A magnetron has to be fixed to a drawn waveguide of 0.6 mm steel, and taken off again for service. This part is the seat between them.

Taking the antenna's axis as datum:
- the magnetron's flange has four holes, 115 mm apart across the guide and 35 mm apart along it;
- the antenna, 15 mm in diameter, passes through a 26 mm hole in the guide's face;
- that face is flat and 81 mm wide overall; it reaches from 48 mm below the axis to 118 above;
- the cavity's wall lies 37 mm behind the face.

The tube weighs 0.85 kg and hangs out sideways by about 100 mm. Nothing may intrude into the guide, and the seat must be flat round the antenna. Output is 100,000 ovens a year, with one seat in each.

The magnetron's holes are 115 mm apart and the guide is only 81 wide, so a flat plate can bridge it and carry the screws on both sides, in free air. No screw tip then enters the guide, and there are 37 mm behind for them.

The plate is 131 x 60 mm, which leaves 8 mm from each hole's centre to the ends. It is 1 mm low-carbon steel, since the guide's own 0.6 mm would be thin for screws that are taken out again. The four 2.7 mm pilot holes take 3.5 mm tapping screws. The middle has the same 26 mm hole as the guide.

It is blanked and pierced in one stroke of a compound die, which keeps it flat and the holes true to each other. The pilot holes are pierced at 1.5 mm, and a second stroke draws them to 2.7 mm, each with a collar on the side away from the magnetron. Without collars the 1 mm sheet would be thinner than the screws' pitch of 1.3 mm and hold less than one turn; with them the screws have about 1.5 mm to grip. Tumbling takes off the burrs. It is then spot welded to the guide's face and powder coated with the body, with the pilot holes and the seat round the antenna masked.

The model, in CadQuery:

```python
"""Magnetron bracket."""

import cadquery as cq

STOUT = 1
MEDIUM = 3.5  # tapping screws
PILOT = {MEDIUM: 2.7}  # plain holes in sheet, where the maker draws a collar round each
MAGNETRON_HOLES = (115, 35)

result = (
    cq.Workplane("XY")
    .rect(MAGNETRON_HOLES[0] + 16, MAGNETRON_HOLES[1] + 25)
    .extrude(-STOUT)
    .edges("|Z")
    .fillet(4)
    .cut(cq.Workplane("XY").circle(13).extrude(-STOUT))
    .cut(
        cq.Workplane("XY")
        .rarray(*MAGNETRON_HOLES, 2, 2)
        .circle(PILOT[MEDIUM] / 2)
        .extrude(-STOUT)
    )
)
```
